- Closes the underside of a table-top robot's cast foot, keeping fingers and crumbs away from the wiring inside.
- Datum: the foot's axis and its flat mounting face, which stands on the counter.
- The opening is 88 mm in diameter at that face. The metal round it may be recessed up to 5 mm deep and machined to suit the cover.
- Keep clear of four 6.6 mm bolt holes on a 110 mm circle at 45°, 135°, 225° and 315°, and two 5 mm pin holes on the same circle at 90° and 270°.
- Nothing may stand below the mounting face.
- It carries no load beyond handling, and comes off for service.
- Dry side of the counter, indoors.
- 800 a year.

The cover only has to close a hole, so it is a flat blank laser cut from 1.52 mm 5052 sheet. At 800 a year that needs no press tool.

The disc is 93 mm across and rests on a ledge about 3 mm wide round the opening. That ledge is too narrow for an M3 thread. A plain disc with 3.3 mm of metal outside M3 holes on a 95 mm circle would reach 52.5 mm from the axis and run into the bolt holes, whose inner edges lie at 51.7 mm. So four ears of 10 mm diameter carry the screws on a 95 mm circle, starting at 22.5°, so each lies 22.5° from the nearest bolt and clear of the pins.

Each ear has a 3.4 mm hole with 3.3 mm of metal round it. With the sheet at the bottom of the 5 mm recess, a 3 mm screw head ends 0.48 mm inside the mounting face.

CAD program (build123d, mm):

```python
"""Foot cover. z = 0 is its underside, 3.48 mm above the foot's mounting face, and z points up into the foot."""

from build123d import *

CLEAR = {2: 2.4, 2.5: 2.9, 3: 3.4, 4: 4.5, 5: 5.5, 6: 6.6}
COVER_D = 93
COVER_EAR = 10
COVER_T = 1.52
COVER_PCD = 95
COVER_ANGLE = 22.5
DOWN = (Align.CENTER, Align.CENTER, Align.MAX)


def circle(radius, count, z, start=0.0, facing=Location()):
    """Places on a bolt circle."""
    return [Rot(0, 0, start + 360 * k / count) * Pos(radius, 0, z) * facing for k in range(count)]


def drilled(places, d, depth):
    with Locations(*places):
        Cylinder(d / 2, depth, align=DOWN, mode=Mode.SUBTRACT)


def cover_screws(z, facing=Location()):
    return circle(COVER_PCD / 2, 4, z, COVER_ANGLE, facing)


def foot_cover_plan():
    """The ears lie between the foot's bolts and pins."""
    with BuildSketch() as plan:
        Circle(COVER_D / 2)
        with Locations(*cover_screws(0)):
            Circle(COVER_EAR / 2)
    return plan.sketch


with BuildPart() as cover:
    extrude(foot_cover_plan(), COVER_T)
    drilled(cover_screws(COVER_T), CLEAR[3], COVER_T)

result = cover.part
```
